Each press of a dispenser's button pushes a toothed rack down by this part. Datum: the pivot pin's axis; the rack lies in front, towards −y.

The pin is Ø2.0, in a fork with a gap of 3.2 mm. When driving, the pawl stands on a tooth's flat upper face, 12.4 mm below the pin. The tooth's crest is at y = −4.2 and its root at y = −4.9.

At rest the pawl is folded behind the wall of a round cam, whose axis is upright at y = +7.5. The wall's inner face has a radius of 10.0 mm at the pawl's tip and meets the tip's two corners at y = −2.4. Going down, it must swing out under the wall's lower edge. Going up, that edge alone must fold it in again. A coil spring, Ø2.5 of 0.2 mm wire, pushes it forwards at z = −5, and the spring's near end is at y = 0 when folded. The fork closes the room behind at y = +2.2.

Worst thrust on the rack is 50 N. The contact is dry and repeats for years. We need 20,000 a year.

A small hooked shape with a hard, wearing tip suits metal injection moulding in 420 stainless, hardened to about 50 HRC. Milling 20,000 of these would cost far more.

The tip lies 13.25 mm from the pin. It stands flat on a tooth with its tip 0.15 mm from the root, which gives 0.55 mm of overlap. On a width of 3 mm, 50 N gives 30 MPa.

Above the tip a ramp rises at 52° to the horizontal when the pawl is folded. On the way up the wall's edge runs along it and folds the pawl in.

The pawl leans 21° when it drives, so 54 N acts along it. The narrowest place is the neck, about 0.9 by 3 mm, where the force passes 0.8 mm off centre. Bending and compression add up to about 130 MPa there. Nearer the tip the force passes further off: at z = −9 on the folded pawl the section is 1.23 by 3 mm and the force 1.95 mm off centre, which gives the highest stress, about 150 MPa. That is far below the strength of the hardened steel.

The eye has a radius of 2 mm and a Ø2.1 hole. A 1 mm tapered stud enters the spring and keeps it in place.

The model, in build123d:

```python
"""Pawl. Folded in against the cam's wall, whose edge runs on its ramp."""

from math import asin, cos, radians, sin, sqrt
from build123d import *

UP = (Align.CENTER, Align.CENTER, Align.MIN)
CAM_R = 10.9
CAM_WALL = 1
PAWL_W, PAWL_Y, PAWL_L, PAWL_RAMP, PAWL_EYE = 3, -7.5, 13.25, 52, 2
PAWL_IN = asin((sqrt((CAM_R - CAM_WALL + 0.1) ** 2 - (PAWL_W / 2) ** 2) + PAWL_Y) / PAWL_L)  # on the cam's wall
PAWL_SPRING_Z = -5
PIN_HOLE_D = 2.1

y, z = -PAWL_L * sin(PAWL_IN), -PAWL_L * cos(PAWL_IN)
ramp = (y + 3.8 * cos(radians(PAWL_RAMP)), z + 3.8 * sin(radians(PAWL_RAMP)))
with BuildPart() as pawl:
    with BuildSketch(Plane.YZ):
        Polygon((y, z), (y + 3.9, z + 0.75), (1.4, -10), (0, -6.6), (0, -3.2), (1.2, -1), (-1.9, 0), (-1.3, -5), ramp)
        Circle(PAWL_EYE)
        Circle(PIN_HOLE_D / 2, mode=Mode.SUBTRACT)
    extrude(amount=PAWL_W / 2, both=True)
    with Locations((0, 0, PAWL_SPRING_Z)):
        Cone(0.95, 0.7, 1, rotation=(-90, 0, 0), align=UP)

result = pawl.part
```
